A corrugated air conduit of 21 mm runs along a robot's upper arm and has to slide lengthwise there, by some 160 mm, as the elbow bends. We need the lower half of its guide. The arm is a painted aluminium tube, 120 mm outside and with a 3 mm wall, which may not be drilled. The conduit's axis runs parallel to the tube, 106 mm from the tube's own axis. A separate cap, 40 mm wide and 26 mm long, closes over the conduit from that height; two 2.9 mm tapping screws, 15 mm to either side, reach 9 mm below it. Pulls are a few tens of newtons, indoors, and two per arm make 600 a year.

Since the tube may not be drilled, a steel band holds the saddle. Its foot is curved to the tube's 60 mm radius, and a 13 mm wide tunnel takes a 12 mm band, with 3 mm of plastic left beneath for it to press on.

From a 28 mm foot the body widens to 40 mm at the top, to meet the cap. A window of 20 x 14 mm through the middle saves material and leaves legs about 7 mm thick, plenty for tens of newtons.

The conduit must slide, so the half bore is 23 mm for a 21 mm conduit, and both mouths are rounded by 2 mm so that the corrugations don't catch. The screws' pilot holes are 2.3 mm wide and 11 mm deep, 2 mm past their tips.

It is printed in PA12 powder: tough, fairly slippery, and the curved tunnel needs no supports or mould slides.

CAD program (FreeCAD, mm):

```python
"""Upper saddle."""

import FreeCAD as App
import Part
from FreeCAD import Vector
from math import sqrt

UPPER_TUBE = 120
CONDUIT, CONDUIT_RISE = 21, 46
SADDLE_L = 26
SADDLE_FOOT = 28
SADDLE_W = 40
SADDLE_BRIDGE = 3
CLIP_SCREW_Y = 15
CLIP_EAR = 7
CLIP_SCREW_L = 16
CLIP_PILOT = 2.3
GUIDE_PLAY, GUIDE_MOUTH = 2, 2  # the conduit slides through the upper arm's holders, whose mouths are rounded
BAND_W = 12
X = Vector(1, 0, 0)


def drill(shape, places, d, depth):
    holes = [Part.makeCylinder(d / 2, depth, p - Vector(0, 0, depth)) for p in places]
    return shape.cut(holes)


def clip_screws(z):
    return [Vector(0, side * CLIP_SCREW_Y, z) for side in (-1, 1)]


def x_cylinder(radius, length, z=0):
    """A cylinder along X, centred on the YZ plane."""
    return Part.makeCylinder(radius, length, Vector(-length / 2, 0, z), X)


def cut_guide(shape, z):
    """The wide bore of a holder that the conduit slides through."""
    bore = (CONDUIT + GUIDE_PLAY) / 2
    end, mouth = SADDLE_L / 2, bore + GUIDE_MOUTH
    flat = end - GUIDE_MOUTH
    mid = GUIDE_MOUTH / sqrt(2)
    a, b = Vector(-end, 0, z), Vector(end, 0, z)
    c, d = Vector(end, mouth, z), Vector(flat, bore, z)
    e, f = Vector(-flat, bore, z), Vector(-end, mouth, z)
    profile = Part.Wire([
        Part.LineSegment(a, b).toShape(),
        Part.LineSegment(b, c).toShape(),
        Part.Arc(c, Vector(flat + mid, mouth - mid, z), d).toShape(),
        Part.LineSegment(d, e).toShape(),
        Part.Arc(e, Vector(-flat - mid, mouth - mid, z), f).toShape(),
        Part.LineSegment(f, a).toShape(),
    ])
    return shape.cut(Part.Face(profile).revolve(Vector(0, 0, z), X, 360))


def make_slot(width, height, z):
    """A slot through the saddle along X, with round ends."""
    r = height / 2
    y = width / 2 - r
    x = -SADDLE_L / 2
    a, b = Vector(x, -y, z - r), Vector(x, y, z - r)
    c, d = Vector(x, y, z + r), Vector(x, -y, z + r)
    profile = Part.Wire([
        Part.LineSegment(a, b).toShape(),
        Part.Arc(b, Vector(x, y + r, z), c).toShape(),
        Part.LineSegment(c, d).toShape(),
        Part.Arc(d, Vector(x, -y - r, z), a).toShape(),
    ])
    return Part.Face(profile).extrude(Vector(SADDLE_L, 0, 0))


def make_saddle(tube, guide=False):
    radius, top = tube / 2, tube / 2 + CONDUIT_RISE
    side = [(SADDLE_FOOT / 2, 0), (SADDLE_FOOT / 2, radius + 10), (SADDLE_W / 2, top - CONDUIT), (SADDLE_W / 2, top)]
    outline = side + [(-y, z) for y, z in side[::-1]]
    points = [Vector(-SADDLE_L / 2, y, z) for y, z in outline + outline[:1]]
    saddle = Part.Face(Part.makePolygon(points)).extrude(Vector(SADDLE_L, 0, 0))
    saddle = saddle.cut(x_cylinder(radius, SADDLE_L))
    saddle = saddle.cut(x_cylinder(CONDUIT / 2, SADDLE_L, top))
    saddle = saddle.cut(make_slot(SADDLE_FOOT - 8, 14, radius + 18))

    # the band's tunnel
    tunnel_w = BAND_W + 1
    tunnel = x_cylinder(radius + SADDLE_BRIDGE + 3, tunnel_w).cut(x_cylinder(radius + SADDLE_BRIDGE, tunnel_w))
    saddle = saddle.cut(tunnel)

    saddle = drill(saddle, clip_screws(top), CLIP_PILOT, CLIP_SCREW_L - CLIP_EAR + 2)
    if guide:
        saddle = cut_guide(saddle, top)
    return saddle.removeSplitter()


result = make_saddle(UPPER_TUBE, guide=True)
Part.show(result)
```
